Each side of a patient hoist has a 300 mm long aluminium sleeve that must run up and down the front of a fixed aluminium column. Design the guide between them.

Distances are forward from the column's axis. The column has a T-slot: its floor is at 26, the undercut is 26 wide up to 36, and the mouth is 12 wide from 36 to the front face at 40. The sleeve's flat rear face is at 42. On its centreline are M5 threads 16, 70, 230 and 280 mm above its lower end.

The patient hangs ahead of the column, which puts 235 N m on the guide: the top is pulled out of the slot and the bottom pushed in. Speed is 12 mm/s over 675 mm, dry. It should be replaceable. Volume: 80 a year.

The guide has to pull as well as push, so it is a T-shaped bar that the slot's lips retain. I mill it from acetal, which runs dry on aluminium; 80 short lengths a year don't justify a die.

It uses the sleeve's full 300 mm, because length reduces the force on its ends. The play lets the bar tilt until only the ends bear. If 20 mm bears at each end, the force there is 235,000 / 280 = 840 N, and 13 mm of lip contact makes that 840 / (13 × 20) = 3.2 MPa at the top. At 12 mm/s this is 0.04 MPa m/s, under the 0.1 or so that dry acetal stands.

The head is 25 mm wide and 9.4 mm thick and the neck 11.4 mm wide. That leaves 0.3 mm at the floor, the lips and each side of the mouth: enough to slide freely with little rocking. The neck reaches the sleeve at 42, so the sleeve stays 2 mm off the column.

Four M5 button-head screws go in from the slot side. Their counterbores, 10 mm wide and 4.5 deep, keep the heads, which are 2.75 high, well below the running face as it wears. A cap screw's head, 5 high, would stand out and rub.

The model, in build123d:

```python
"""Column slider."""

from functools import cache
from math import asin, atan2, cos, dist, pi, sin
from build123d import *

SLOT_MOUTH = 12
SLOT_W = 26
SLOT_LIP = 36
SLOT_FLOOR = 26
LIFT_X = 75
SLEEVE_REAR = 33
SLEEVE_H = 300
SLIDER_SCREWS = (16, 70, 230, 280)
SLIDER_BORE = (10, 4.5)  # the screws' heads lie well under the face that runs in the column
CLEAR = {3: 3.4, 4: 4.5, 5: 5.5, 6: 6.6, 8: 9, 10: 11}
DOWN = (Align.CENTER, Align.CENTER, Align.MAX)


def course(circles, closed=True, grow=0):
    """Tangents and arcs past circles (x, y, r): r > 0 turns left, r < 0 right, no r is a corner; grow moves it to the right."""
    cs = [(c[0], c[1], (c[2] if len(c) > 2 else 0) + grow) for c in circles]
    pairs = list(zip(cs, cs[1:] + cs[:1] if closed else cs[1:]))
    ways = [atan2(b[1] - a[1], b[0] - a[0]) - asin((b[2] - a[2]) / dist(a[:2], b[:2])) for a, b in pairs]
    on = lambda c, w: (c[0] + c[2] * sin(w), c[1] - c[2] * cos(w), 0)
    edges = []
    for k, ((a, b), w) in enumerate(zip(pairs, ways)):
        edges.append(Edge.make_line(on(a, w), on(b, w)))
        if b[2] and (closed or k < len(pairs) - 1):
            after = ways[(k + 1) % len(ways)]
            turn = (after - w) % (2 * pi) if b[2] > 0 else -((w - after) % (2 * pi))
            edges.append(Edge.make_three_point_arc(on(b, w), on(b, w + turn / 2), on(b, after)))
    return edges


def filled(edges):
    face = Face(Wire(edges))
    return face if face.normal_at().Z > 0 else -face


def around(*circles, grow=0):
    return filled(course(circles, grow=grow))


def corner_circles(corners):
    """Corners (x, y, r) of a polygon, as the circles that round them."""
    circles = []
    for a, p, b in zip(corners[-1:] + corners[:-1], corners, corners[1:] + corners[:1]):
        if len(p) < 3:
            circles.append(p)
            continue
        u, v = (Vector(q[0] - p[0], q[1] - p[1]).normalized() for q in (a, b))
        centre = Vector(p[0], p[1]) + (u + v) * (p[2] / abs(u.cross(v).Z))
        circles.append((centre.X, centre.Y, p[2] if v.cross(u).Z > 0 else -p[2]))
    return circles


def rounded(*corners):
    return around(*corner_circles(list(corners)))


def mirrored(half):
    """The corners of an outline that is symmetric about x."""
    return half + [(x, -y, *r) for x, y, *r in half[::-1]]


def facing(origin, normal, x_dir):
    return Location(Plane(origin=origin, x_dir=x_dir, z_dir=normal))


def holes(on, points, d, depth, sink=0, lead=0):
    """Holes down into the plane on; sink is the size of a countersunk screw, lead a chamfer at the mouth."""
    mouth = 1.12 * sink if sink else d / 2 + lead
    with Locations(*[on * Pos(x, y) for x, y in points]):
        Cylinder(d / 2, depth, align=DOWN, mode=Mode.SUBTRACT)
        if mouth > d / 2:
            Cone(d / 2, mouth, mouth - d / 2, align=DOWN, mode=Mode.SUBTRACT)


def slider_profile():
    play = 0.3
    head, neck = SLOT_W / 2 - 0.5, SLOT_MOUTH / 2 - play
    return mirrored([(SLOT_FLOOR + play, -head), (SLOT_LIP - play, -head), (SLOT_LIP - play, -neck), (LIFT_X - SLEEVE_REAR, -neck)])


SLIDER_BACK = slider_profile()[0][0]


@cache
def make_column_slider():
    with BuildPart() as slider:
        extrude(rounded(*slider_profile()), SLEEVE_H)
        for d, depth in ((CLEAR[5], 20), SLIDER_BORE):
            holes(facing((SLIDER_BACK, 0, 0), (-1, 0, 0), (0, 0, 1)), [(z, 0) for z in SLIDER_SCREWS], d, depth)
    return slider.part


result = make_column_slider()
```
